A NEMA 23 motor (38.1 mm register, M4 screws on a 47.14 mm square) stands shaft down above a base plate and pulls a robot's carriage by a toothed belt, whose middle runs 15 mm above the base; this part holds the motor against a belt pull of 115 N, acting up to 9.5 mm in front of the shaft. Measured from the shaft, with the belt leaving to the left, the base has holes for M5 screws from below 14 mm to either side and 22.5 mm behind. The carriage's belt clamp, 29 mm high, comes within 23 mm on the left, a 10 mm high rubber stop stands 16 mm left and 19 mm in front, and the pulley's flanges are 23 mm across. There is room for 35 mm to the left, 30.5 mm to the right, 31 mm in front and 30 mm behind; 60 a year.

The motor has to stand over a space that belt, carriage and rubber stop all use. The mount is therefore a table with walls on two sides only, at the right and behind, open to the left and the front. It is milled from one block of aluminium 6061-T6, 60 x 58 x 35 mm, and anodised. One pocket from below forms it, with an 8.5 mm corner radius for a 16 mm cutter.

The pocket is 30 mm high, so the 29 mm belt clamp runs in under the table with 1 mm to spare. The table is 5 mm thick. Its 38.2 mm bore centres the motor and lets the 23 mm pulley pass, so the pulley can be fitted to the motor first.

The rear wall is 14 mm thick and takes two M5 threads from below. The belt's front run pulls 22.5 + 9.5 = 32 mm in front of them, which twists the mount with 115 x 32 = 3,680 N mm, or 131 N a screw over their 28 mm spacing.

The part in CadQuery (millimetres):

```python
"""Motor mount."""

import cadquery as cq

MOUNT_H = 35
NEMA23_HOLES = 47.14
COARSE = {4: 0.7, 5: 0.8}


def tap(places, d, depth):
    """A blind thread over its deeper core hole."""
    thread = places.circle(d / 2).extrude(depth)
    core = places.circle((d - COARSE[d]) / 2).extrude(depth + 3 * COARSE[d])
    return thread.union(core)


MOUNT_SEATS = cq.Workplane("XY").pushPoints([(x, 22.5) for x in (-14, 14)])
NEMA23_SEATS = (
    cq.Workplane("XY", origin=(0, 0, MOUNT_H))
    .workplane(invert=True)
    .rarray(NEMA23_HOLES, NEMA23_HOLES, 2, 2)
)

pocket = (
    cq.Workplane("XY", origin=(-45, -45, 0))
    .box(63, 60, MOUNT_H - 5, centered=False)
    .edges("|Z")
    .fillet(8.5)
)

mount = (
    cq.Workplane("XY")
    .box(60, 58, MOUNT_H, centered=(True, True, False))
    .edges("|Z")
    .fillet(3)
    .cut(pocket)
    .cut(cq.Workplane("XY").circle(38.2 / 2).extrude(MOUNT_H))  # NEMA 23 register
    .cut(tap(NEMA23_SEATS, 4, 8))
    .cut(tap(MOUNT_SEATS, 5, 12))
)

result = mount
```
